Two housings in each machine need a front end frame: 200 a year. The frame is welded into a sheet tube and holds the front panel, which must stay in place when the housing's rear cover is off.

Datum: centre of the front face.
- Tube: 130 × 78 mm outside, 1.52 mm sheet, starting 4 mm behind the face.
- Panel: 121.4 × 69.4 × 3.04 mm, corner radius 2.2, flush with the face. On its back are M4 studs, 12 mm long with 5.5 mm weld collars, at x ±50.5, y ±24.5.
- Hexagon posts, 9.5 mm across flats, screw on the studs from behind. Their ends bear on your frame 7.94 mm behind the face.
- A drive block on the panel's back must pass in from the front. It covers x ±43, y −30 to +31.

Surroundings: hot cell, wiped with alcohol, polished after welding.

Four posts pull the panel back, so the frame needs something solid between panel and post at each stud. I leave a lug in each corner of the window. Every lug reaches 20 mm in from both outer sides and is 7.94 − 3.04 = 4.9 mm thick. Panel and post clamp it directly, and the rear cover has no part in the joint.

The 6 mm lug holes clear the studs' 5.5 mm collars, so the panel lies flat. Between the lugs the opening is 90 mm wide, which passes the 86 mm drive block with 2 mm a side; the window's 66 mm height clears it as well.

Stainless 304 plate welds to the tube and takes the same polish. Rebate, lugs and spigot lie at different depths, so the frame is milled. No cutter leaves a sharp inside corner, so the window's eight beside the lugs have a radius of 2.5 mm, like the rebate's; the drive block's corners still pass with 1.8 mm. The spigot, 126.7 × 74.7 mm, enters the tube with 0.13 mm a side. The rebate leaves 0.3 mm round the panel.

CAD program (OpenSCAD, mm):

```openscad
// Small front frame.

$fn = 96;

SHEET = 1.52;
PLATE = 3.04;
MODULE_W = 130;
MODULE_H = 78;
SMALL = [MODULE_W, MODULE_H];
CORNER = 2 * SHEET;
FRAME_T = 7.94;
FRAME_RIM = 4;
FRAME_R = 2;
FRAME_BORDER = 4;
FRAME_LEDGE = 6;
FRAME_SPIGOT = 1.65;
REBATE_R = 2.5;
POST_INSET = 14.5;
LUG_R = 5.5;
LUG_HOLE = 6;  // the posts draw the panel's studs through these lugs of the front frame
eps = 0.01;

size = SMALL;
sides = [-1, 1];

module rounded_rectangle(size, r) {
    offset(r = r)
        square([size.x - 2 * r, size.y - 2 * r], center = true);
}

// One corner of the rim, with its front edge rounded.
module rim_corner() {
    rotate_extrude()
        polygon(concat(
            [[0, -FRAME_RIM], [CORNER, -FRAME_RIM]],
            [for (i = [0 : 24])
                let (a = i * 90 / 24)
                [CORNER - FRAME_R + FRAME_R * cos(a), -FRAME_R + FRAME_R * sin(a)]],
            [[0, 0]]
        ));
}

module rim() {
    hull()
        for (x = sides, y = sides)
            translate([x * (size.x / 2 - CORNER), y * (size.y / 2 - CORNER), 0])
                rim_corner();
}

// The corners of a cover.
module at_posts() {
    for (x = sides, y = sides)
        translate([x * (size.x / 2 - POST_INSET), y * (size.y / 2 - POST_INSET), 0])
            scale([x, y, 1])
                children();
}

module window() {
    // the cutter's radius, where the lugs meet the window's sides
    offset(r = REBATE_R) offset(delta = -REBATE_R)
        difference() {
            square([size.x - 2 * FRAME_LEDGE, size.y - 2 * FRAME_LEDGE], center = true);
            at_posts()
                translate([POST_INSET / 2, POST_INSET / 2])
                    rounded_rectangle([2 * LUG_R + POST_INSET, 2 * LUG_R + POST_INSET], LUG_R - 0.5);
        }
}

difference() {
    union() {
        rim();
        // the spigot that the tube is welded on
        translate([0, 0, -FRAME_T])
            linear_extrude(FRAME_T - FRAME_RIM + eps)
                rounded_rectangle([size.x - 2 * FRAME_SPIGOT, size.y - 2 * FRAME_SPIGOT], SHEET);
    }

    translate([0, 0, -FRAME_T - eps])
        linear_extrude(FRAME_T + 2 * eps)
            window();

    // the panel's rebate
    translate([0, 0, -PLATE])
        linear_extrude(PLATE + eps)
            rounded_rectangle([size.x - 2 * FRAME_BORDER, size.y - 2 * FRAME_BORDER], REBATE_R);

    at_posts()
        translate([0, 0, -FRAME_T - eps])
            cylinder(d = LUG_HOLE, h = FRAME_T + 2 * eps);
}
```
